In a robot's wrist, an idler gear turns on a 6204 ball bearing (bore 20 mm, 14 wide), and this fixed pin carries the bearing. Measured outward from the milled face of an iron casting, the bearing lies from 38 to 52 mm. The casting has a 20 mm bore, 15 deep, at that face. A removable aluminium cover has another 20 mm bore in line, from 52.1 to 64.1 mm, and its boss keeps the bearing from moving outward. From 32 to 38 mm the gear's hub and a circlip of 41 mm inside diameter turn around the pin. The gear presses sideways with up to 1.4 kN. Everything runs in gear oil. The cover and the bearing must come off by hand tools. 800 pins are needed a year.

The pin has to stay in the casting when the cover comes off, yet let the bearing slide. So one end is 20.04 mm for a press fit, 14 long, and the other is 19.99. Between them a 27 mm collar, 38 long, stops the pin at the casting and places the bearing. It touches only the inner ring and leaves 7 mm to the circlip all round.

The outer end runs on 11 mm past the bearing into the cover, so the pin is held at both ends. Even without the cover it would bear the load: 1,400 N × 45 mm on a 20 mm section is 80 MPa. That is little for 42CrMo4, which is turned from bar as it is sold, with no hardening, since nothing rubs on the pin. Both ends have 0.8 mm chamfers to find their bores.

The model, in CadQuery:

```python
"""Idler pin."""

import cadquery as cq

PRESS = 0.04
B6204 = (20, 47, 14)
GEAR_FLOOR = -108
GEAR_PLANE = -146

collar = GEAR_FLOOR - GEAR_PLANE
pin = (
    cq.Workplane("XY")
    .circle(27 / 2)
    .extrude(collar)
    .faces("<Z")
    .workplane()
    .circle((B6204[0] + PRESS) / 2)
    .extrude(14)
    .faces("<Z")
    .edges()
    .chamfer(0.8)
    .faces(">Z")
    .workplane()
    .circle((B6204[0] - 0.01) / 2)
    .extrude(B6204[2] + 11)
    .faces(">Z")
    .edges()
    .chamfer(0.8)
)

result = pin
```
